Beside a wafer spindle hangs a 400 W servo motor, and this part carries both the motor and the spindle's vacuum coupling. From the spindle's axis, with x toward the motor, four spacers of 12 mm diameter with M5 screws hold it at x -27 and 137, y ±29; the motor, 60 square and 1.1 kg, comes from below at x 97.3 with a 50 pilot and four M5 screws on a circle of 70, and must shift so that an endless belt can be laid on and tightened; the coupling, 52 across, also seats from below, with three M4 screws on a circle of 40, and the spindle's 15 end reaches into the part above it. The belt pulls 57 N (the spindle's 1.15 N m on a radius of 20.1) plus pretension, the coupling's seal gives off an estimated 3 W, and 40 are needed a year.

Motor and coupling both seat from below, so one flat sheet can carry them on the same face. It is laser-cut from 6 mm 6061, 180 x 76, with no bends; only the coupling's M4 threads are tapped afterwards, and 6 gives them one and a half diameters.

The motor's opening is 53.2 x 50.2 and its screw slots are 8.5 x 5.5. They let it move 2 toward the spindle, to lay the belt on, and 1 away, to tighten it. Beside the opening 12.9 of sheet remain on either side.

A 28 hole passes the spindle's end. The spacers' holes lie near the corners, those at x 137 outside the motor's body, so their screws can be reached from below. Aluminium also spreads the seal's 3 W.

The part in build123d (millimetres):

```python
"""Motor plate."""

from math import cos, pi, radians, sin, sqrt
from build123d import *

MOTOR_PLATE_T = 6
MOTOR_PCD = 70
MOTOR_PLATE = (180, 76, 8)
MOTOR_PLATE_AT = (55, 0)
MOTOR_PILOT = 50
MOTOR_SLIDE = 3
MOTOR_SPACERS = [(x, y) for x in (-27, 137) for y in (-29, 29)]
COUPLING_PCD = 40
SPIN_BELT = (3, 9, 100, 42, 28)  # HTD 3M; geared down, chuck and wafer are 30 times the motor's own inertia
PIVOT_BELT = (2, 6, 100, 60, 20)  # GT2
BRUSH_BELT = (2, 6, 55, 12, 12)  # GT2
METRIC = {2: (0.4, 2.4, 3.8, 1.5, 4, 1.6), 3: (0.5, 3.4, 5.5, 2.5, 5.5, 2.4), 4: (0.7, 4.5, 7, 3, 7, 3.2), 5: (0.8, 5.5, 8.5, 4, 8, 4.7),
          6: (1, 6.6, 10, 5, 10, 5.2), 8: (1.25, 9, 13, 6, 13, 6.8)}
STANDING = (Align.CENTER, Align.CENTER, Align.MIN)
CUT = Mode.SUBTRACT


def polar(r, angle):
    return r * cos(radians(angle)), r * sin(radians(angle))


def circle_of(d, count, start=0):
    return [polar(d / 2, start + 360 * k / count) for k in range(count)]


def disc(d, z0, z1, at=((0, 0),), mode=Mode.ADD):
    with Locations(*[(x, y, z0) for x, y in at]):
        Cylinder(d / 2, z1 - z0, align=STANDING, mode=mode)


def bore(d, z0, z1, at=((0, 0),)):
    disc(d, z0, z1, at, CUT)


def pad(w, h, r, z0, z1, at=((0, 0),), mode=Mode.ADD, plane=Plane.XY):
    """A prism with round corners; an obround if r is half of its narrow side."""
    with BuildSketch(plane.offset(z0)) as outline:
        with Locations(*at):
            if 2 * r < min(w, h):
                RectangleRounded(w, h, r)
            else:
                SlotOverall(max(w, h), min(w, h), rotation=0 if w > h else 90)
    extrude(outline.sketch, z1 - z0, mode=mode)


def belt_centres(belt):
    pitch, _, teeth, driven, driving = belt
    spare = pitch * (teeth - (driven + driving) / 2) / 4
    return spare + sqrt(spare ** 2 - (pitch * (driven - driving) / pi) ** 2 / 8)


SPIN_CENTRES, PIVOT_CENTRES, BRUSH_CENTRES = map(belt_centres, (SPIN_BELT, PIVOT_BELT, BRUSH_BELT))
MOTOR_SCREWS, COUPLING_SCREWS = circle_of(MOTOR_PCD, 4, 45), circle_of(COUPLING_PCD, 3)

middle = SPIN_CENTRES - 0.5
with BuildPart() as plate:
    pad(*MOTOR_PLATE, 0, MOTOR_PLATE_T, [MOTOR_PLATE_AT])
    bore(28, 0, MOTOR_PLATE_T)
    bore(4, 0, MOTOR_PLATE_T, COUPLING_SCREWS)
    bore(METRIC[5][1], 0, MOTOR_PLATE_T, MOTOR_SPACERS)
    for d, places in ((MOTOR_PILOT + 0.2, [(0, 0)]), (METRIC[5][1], MOTOR_SCREWS)):  # slots tension the belt
        pad(d + MOTOR_SLIDE, d, d / 2, 0, MOTOR_PLATE_T, [(middle + x, y) for x, y in places], CUT)

result = plate.part
```
